- Job: the moving plate of a small spring-applied brake. Springs push it forward on a friction disc; a magnet pulls it back.
- Datum: the magnet's pole face on the axis, forward positive.
- Magnet: inner pole 10 mm outside with a 5.5 mm bore; outer pole from 16.2 to 23.6 mm.
- A fixed plate stands at 4.1 mm. The friction disc between is 2.0 mm thick and 15.8 mm across. The air gap must be 0.1 mm, within 0.03 mm.
- Springs: three of 3.9 N, 2 mm across, at 9.8 mm radius, at 60, 180 and 300 degrees.
- Spacers: three, 3.2 mm across, at the same radius, at 0, 120 and 240 degrees; they stop it turning against 0.029 N m.
- A 5.1 mm hub nose turns in the middle; two 0.6 mm leads pass at 150 degrees, 10 mm out.
- Housing bore: 24 mm. 1,500 a year.

It must carry flux, lie flat and be cheap to cut to an odd outline. Low-carbon DC01 sheet does that: laser-cut, ground on both faces and blackened.

The gap fixes the thickness: 4.1 − 2.0 − 0.1 = 2.0 mm. Grinding holds it; sheet as rolled would not. It is also enough for the flux. Around the 10 mm pole the plate offers π × 10 × 2 = 63 mm², against 55 mm² in the pole itself.

The disc is 22.8 mm across, so it covers the springs. Three open notches, 3.8 mm wide, slide on the spacers with 0.3 mm to each side. Each takes about 1 N of the torque. They end at 7.9 mm radius, right at the friction disc's rim, so the rubbing face stays whole while the plate is centred. Shifted 0.3 mm on its spacers, it loses a sliver of at most 0.4 mm² to a notch, too little to matter. A fourth notch, 3 mm wide, lets the leads by.

The bore is 6.5 mm. Even with the plate shifted 0.3 mm on its spacers, the turning nose keeps 0.4 mm of air.

The model, in FreeCAD:

```python
"""Armature. Its rear face is at z = 0, which lies 0.1 mm in front of the magnet's pole face while the brake is on."""

import FreeCAD as App
import Part
from FreeCAD import Vector

SIZE = 28
HALF = SIZE / 2
BRAKE_LEAD_ANGLE = 150
LEAD_SLOT_W = 3
LEAD_NOTCH_R = 9.8
BRAKE_R = 9.8
BRAKE_SCREW_ANGLES = (0, 120, 240)
ARMATURE_T = 2
ARMATURE_D = 22.8
ARMATURE_BORE = 6.5  # clears the hub's nose wherever the armature lies on its spacers
SPACER_NOTCH = 3.8


def notched_disc(outside, bore, notches, thickness):
    """A brake plate with open notches, each as (angle, width, radius of its round end's centre)."""
    disc = Part.makeCylinder(outside / 2, thickness)
    disc = disc.cut(Part.makeCylinder(bore / 2, thickness))
    for angle, width, radius in notches:
        start = Vector(radius, -width / 2, 0)
        end = Vector(radius, width / 2, 0)
        sides = Part.makePolygon([
            start,
            Vector(radius + HALF, -width / 2, 0),
            Vector(radius + HALF, width / 2, 0),
            end,
        ])
        round_end = Part.Arc(end, Vector(radius - width / 2, 0, 0), start).toShape()
        notch = Part.Face(Part.Wire(sides.Edges + [round_end])).extrude(Vector(0, 0, thickness))
        notch.rotate(Vector(0, 0, 0), Vector(0, 0, 1), angle)
        disc = disc.cut(notch)
    return disc


LEAD_NOTCH = (BRAKE_LEAD_ANGLE, LEAD_SLOT_W, LEAD_NOTCH_R)

armature = notched_disc(
    ARMATURE_D,
    ARMATURE_BORE,
    [LEAD_NOTCH] + [(a, SPACER_NOTCH, BRAKE_R) for a in BRAKE_SCREW_ANGLES],
    ARMATURE_T,
)

result = armature
Part.show(result)
```
